The control head of a mobile UV-C tower is closed by four quarter shrouds. This one serves three sides. The deck's rim will be cut to suit it, and so will a 5 mm aluminium former under the top recess's ceiling, which backs the shroud's upper edge from inside with 0.8 mm play.

Datum: the tower's axis and the deck's underside; angles count from the quarter's left seam.

- Seam posts at 0 and 90 degrees hold its edges in 2.4 mm slots, 252.5 mm from the axis, on either side of a 4 mm web.
- Deck tabs at the seams, 12 mm wide and 3 mm thick, carry it.
- Its top enters a recess with its ceiling at 108 mm and its wall at radius 270.5.
- At 73 mm height: a UV probe (M12, 20 mm gasket) at 11.25 degrees; presence sensors (22 mm thread with a flat 10.2 mm from its axis, 28 mm gasket) at 33.75 and 78.75.
- Lamp caps inside: 54 mm across, radius 220.5, every 22.5 degrees from 11.25.
- Stray UV-C, disinfectant, knocks; flame-retardant.
- 360 a year.

At 360 a year a large thin shell suits vacuum forming: one simple mould, then routing and drilling. PC-ABS V0 is tough and flame-retardant, and paint keeps UV-C and disinfectant off it.

The 2 mm wall is fluted, with four lobes of 48 mm radius and 12 mm valleys. The flutes stiffen it against a hand's push between the deck's rim and the former, and each lobe gives a lamp cap room. The crests reach radius 270 and just enter the recess.

Sensors need flat seats for their gaskets. On a 48 mm radius, a 30 mm flat must be sunk at least 2.4 mm; it is 2.6. The probe's 22 mm flat is 1.5 mm deep. The sensors' holes have a flat side, so the sensors can't turn while their nuts are tightened.

The shroud is 107.6 mm high. Over 50 K it grows about 0.4 mm, the gap left under the ceiling. Notches in its lower corners sit over the deck's tabs.

The part in CadQuery (millimetres):

```python
"""Shroud."""

import math
import cadquery as cq

LAMPS = 16
LAMP_STEP = 360 / LAMPS
LAMP_ANGLES = [(k + 0.5) * LAMP_STEP for k in range(LAMPS)]
CORNERS = [45, 135, 225, 315]  # outriggers, posts and the shroud's seams
DECK_Z, DECK_T = 1204, 3
DECK_TOP = DECK_Z + DECK_T
TOP_Z = 1316
TOP_WEB = 4
HEAD_H = TOP_Z - TOP_WEB - DECK_TOP
SHROUD_T, SHROUD_H = 2, DECK_T + HEAD_H - 0.4  # it ends short of the top plate, to grow when warm
LOBE_CENTRE, LOBE_R, VALLEY_R, FLANK = 222, 48, 12, 2
CREST_R = LOBE_CENTRE + LOBE_R
SEAM_W, SEAM_WEB, SEAM_FLAT, SEAM_PLAY = 12, 4, 7, 0.2
SEAM_IN = 232
SENSOR_Z = 1277
PROBE_LOBE, PIR_LOBES = 0, [1, 3]  # counted from the left seam of a quarter
BEZEL_LAND, PROBE_LAND, LAND_SLOPE = (30, 2.6), (22, 1.5), 30  # across and deep: flats sunk into the lobes
BEZEL_L = 12
BEZEL_HOLE, BEZEL_KEY, BEZEL_KEY_PLAY = 22.3, 10.2, 0.15  # a flat on the thread keys it in the shroud
PROBE_HOLE = 12.4


def polar(radius, angle, z=0):
    return (radius * math.cos(math.radians(angle)), radius * math.sin(math.radians(angle)), z)


def flank_angle(flat):
    """The slope between a lobe and a valley whose floor is flat over that half width."""
    aside = LOBE_CENTRE * math.sin(math.radians(LAMP_STEP / 2)) - flat
    radii = LOBE_R + VALLEY_R
    return math.degrees(math.asin(aside / math.hypot(radii, FLANK)) - math.atan2(FLANK, radii))


MID_SLOPE, END_SLOPE = flank_angle(0), flank_angle(SEAM_FLAT)
SEAM_R = polar(LOBE_CENTRE, LAMP_STEP / 2)[0] + polar(LOBE_R + VALLEY_R, END_SLOPE)[0] - polar(FLANK, END_SLOPE)[1] - VALLEY_R
SEAM_GAP = SEAM_WEB / 2 + SEAM_PLAY
NOTCH_W, NOTCH_R = SEAM_W / 2 + 2 * SEAM_PLAY, 1.5
NOTCH_Y = (SEAM_R - SHROUD_T - NOTCH_W) / math.sqrt(2) - NOTCH_R
END_LOBE, MID_LOBE = END_SLOPE + LAMP_STEP + MID_SLOPE, LAMP_STEP + 2 * MID_SLOPE
FLUTE_TURNS = [-END_SLOPE, END_LOBE, -2 * MID_SLOPE, MID_LOBE, -2 * MID_SLOPE, MID_LOBE, -2 * MID_SLOPE, END_LOBE, -END_SLOPE]
LANDS = {PROBE_LOBE: PROBE_LAND, **dict.fromkeys(PIR_LOBES, BEZEL_LAND)}


def on_shroud(radius, angle, z):
    """A plane that faces outward, with y up; a quarter lies about +x, and the angle counts from its seam."""
    return cq.Plane(polar(radius, angle - CORNERS[0], z - DECK_Z), polar(1, angle + CORNERS[0]), polar(1, angle - CORNERS[0]))


def shroud_form(inset, beyond=0):
    """All that lies behind a quarter's outer face and that far inside it, running on beyond its edges."""
    flank, edge = SEAM_R - inset, SEAM_GAP - beyond
    plane = cq.Plane((0, 0, -beyond), polar(1, -CORNERS[0]), (0, 0, 1))
    line = cq.Workplane(plane).moveTo(flank, edge).lineTo(flank, SEAM_FLAT)
    heading = 90
    for k, turn in enumerate(FLUTE_TURNS, 1):
        radius = LOBE_R - inset if turn > 0 else VALLEY_R + inset
        chord = 2 * radius * math.sin(math.radians(abs(turn) / 2))
        line = line.tangentArcPoint(polar(chord, heading + turn / 2))
        heading += turn
        line = line.polarLine(FLANK if k < len(FLUTE_TURNS) else SEAM_FLAT - edge, heading)
    form = line.lineTo(edge, SEAM_IN).lineTo(SEAM_IN, edge).close().extrude(SHROUD_H + 2 * beyond)
    for lobe, (across, deep) in LANDS.items():
        radius, rise = across / 2 + inset * math.tan(math.radians(LAND_SLOPE / 2)), deep + 1
        land = on_shroud(CREST_R - deep - inset, LAMP_ANGLES[lobe], SENSOR_Z)
        cone = cq.Solid.makeCone(radius, radius + rise / math.tan(math.radians(LAND_SLOPE)), rise, land.origin, land.zDir)
        form = form.cut(cq.Workplane(obj=cone))
    return form


def bezel_hole(lobe):
    radius, key = BEZEL_HOLE / 2, BEZEL_KEY + BEZEL_KEY_PLAY
    aside = math.sqrt(radius**2 - key**2)
    return (
        cq.Workplane(on_shroud(CREST_R, LAMP_ANGLES[lobe], SENSOR_Z))
        .moveTo(-aside, key)
        .threePointArc((0, -radius), (aside, key))
        .close()
        .extrude(-BEZEL_L)
    )


shroud = shroud_form(0).cut(shroud_form(SHROUD_T, 1))

# notches over the deck's tabs
notches = (
    cq.Workplane("YZ")
    .rarray(2 * (NOTCH_Y + NOTCH_W), 1, 2, 1)
    .rect(2 * NOTCH_W, 2 * DECK_T)
    .extrude(CREST_R)
    .edges("|X")
    .fillet(NOTCH_R)
)
shroud = shroud.cut(notches)

for lobe in PIR_LOBES:
    shroud = shroud.cut(bezel_hole(lobe))

probe_hole = (
    cq.Workplane(on_shroud(CREST_R, LAMP_ANGLES[PROBE_LOBE], SENSOR_Z))
    .circle(PROBE_HOLE / 2)
    .extrude(-LOBE_R)
)
shroud = shroud.cut(probe_hole)

result = shroud
```
